Carries the wheels of a round hold-down belt beside a welding roller. Coordinates: y forward from the roller's axle, z up from the roof.

- It goes on a machined pad on the chassis's side, with M5 threads at y = 153 and 178, z = 87, and must shift 3 mm fore and aft to tension the belt.
- Idler: M5 screw at y = 185, z = 44. Belt tension 30 N, so 60 N on the idler.
- Two sprung arms pivot on M5 studs at y = 56 and 142, z = 19.
- Each arm has a 4 mm pin, 23.5 mm from its pivot, at y = 61 and 137, z = 42, reaching 2.5 mm past the carrier's outer face. The arms may swing 7 degrees each way, no more.
- Steps in the roofing pass beneath: stay 8 mm or more above the roof.
- Wet, dusty; 1,000 a year.

All interfaces lie in one plane, so this is a flat plate: 5 mm S235, laser-cut, three holes tapped, then powder coated against the wet. Steel gives the M5 studs a sound thread in only 5 mm.

Two slots 11.5 mm long let the plate move 3 mm each way on its screws. The idler's 60 N acts 43 mm below them: 2.6 N m, or about 100 N on each of two screws 25 mm apart.

The arms need no separate stops. Their pins stand in 9.8 mm holes, which leaves 2.9 mm each way; at 23.5 mm from the pivot that is 7 degrees.

The lower edge is at z = 11. The outline is a column at the idler, with a low arm reaching back to the two pivots, and all corners are rounded to 5 mm.

CAD program (build123d, mm):

```python
"""Belt carrier."""

import math
from build123d import *

RIGHT = (1, 0, 0)
LEFT = (-1, 0, 0)
FORE = (0, 1, 0)
AFT = (0, -1, 0)
UP = (0, 0, 1)
CUT = Mode.SUBTRACT
CLEAR = {2: 2.4, 3: 3.4, 4: 4.5, 5: 5.5, 6: 6.6, 8: 9}  # ISO 273 clearance holes


def seat(point, out=UP, across=None):
    """A place whose z axis points out of the face that a fastener or a round piece sits on."""
    return Location(Plane(origin=point, x_dir=across or (UP if abs(out[0]) > 0.9 else RIGHT), z_dir=out))


def slope(angle):
    return math.tan(math.radians(angle))


BODY_LEFT = 62
CORD_D, CORD_X, IDLER_Y, IDLER_D, PRESSER_D = 8, 47, 185, 72, 22  # the round hold-down belt and its wheels
IDLER_LIFT = 4  # the idler clears hems and cross seams, and takes no weight off the roller
IDLER_Z, PRESSER_Z, PRESSER_Y = IDLER_LIFT + (IDLER_D + CORD_D) / 2, CORD_D + PRESSER_D / 2, (78, 120)
CARRIER_X = 57
CARRIER = [(128, 106), (128, 78), (160, 78), (160, 51), (128, 51), (120, 28), (78, 28), (70, 51), (52, 51), (48, 11), (165, 11), (198, 32), (198, 106)]
CARRIER_SCREWS = [seat((CARRIER_X, y, 87), LEFT) for y in (153, 178)]
PRESSER_ARM_L = 22
PRESSER_ARM_T = 5
PRESSER_EAR = (5, 23)
PRESSER_SWING = 7
PRESSER_ARM_X, ANCHOR_D = CARRIER_X - PRESSER_ARM_T - 0.2, 4
PRESSER_PIVOTS = [seat((CARRIER_X, y + way * PRESSER_ARM_L, PRESSER_Z), LEFT) for y, way in zip(PRESSER_Y, (-1, 1))]
PRESSER_ARMS = [seat((PRESSER_ARM_X + k * PRESSER_ARM_T, pivot.position.Y, PRESSER_Z), (RIGHT, LEFT)[k], (FORE, AFT)[k]) for k, pivot in enumerate(PRESSER_PIVOTS)]
ANCHORS = [seat((CORD_X, *tuple((arm * Pos(*PRESSER_EAR)).position)[1:]), RIGHT) for arm in PRESSER_ARMS]
ANCHOR_ROOM = round(ANCHOR_D + 2 * math.hypot(*PRESSER_EAR) * slope(PRESSER_SWING), 1)


def side(x):
    """Sketch plane across the machine at x, with y and z as its coordinates."""
    return Plane.YZ.offset(x)


def outline(plane, points, radius=0, inset=0):
    """A sketch of straight sides, with rounded corners."""
    area = sum(a[0] * b[1] - b[0] * a[1] for a, b in zip(points, [*points[1:], points[0]]))
    with BuildSketch(plane) as sketch:
        Polygon(*(points if area > 0 else points[::-1]), align=None)
        if inset:
            offset(amount=-inset, kind=Kind.INTERSECTION)
        if radius:
            fillet(sketch.vertices(), radius)
    return sketch.sketch


def rounds(places, d, z0, z1, mode=Mode.ADD):
    """A round boss at each place, from z0 to z1 along the place's axis."""
    with Locations(*places), Locations((0, 0, (z0 + z1) / 2)):
        Cylinder(d / 2, abs(z1 - z0), mode=mode)


def holes(places, d, z0, z1):
    rounds(places, d, z0, z1, CUT)


with BuildPart() as carrier:
    extrude(outline(side(CARRIER_X), CARRIER, 5), BODY_LEFT - CARRIER_X)
    with BuildSketch(*CARRIER_SCREWS):  # slots that tension the round belt
        SlotOverall(11.5, CLEAR[5], rotation=90)
    extrude(amount=-5, mode=CUT)
    holes([seat((CARRIER_X, IDLER_Y, IDLER_Z), RIGHT)], 5, 0, 5)
    holes(PRESSER_PIVOTS, 5, -5, 0)
    holes(ANCHORS, ANCHOR_ROOM, 0, BODY_LEFT - CORD_X)  # these stop the presser arms

result = carrier.part
```
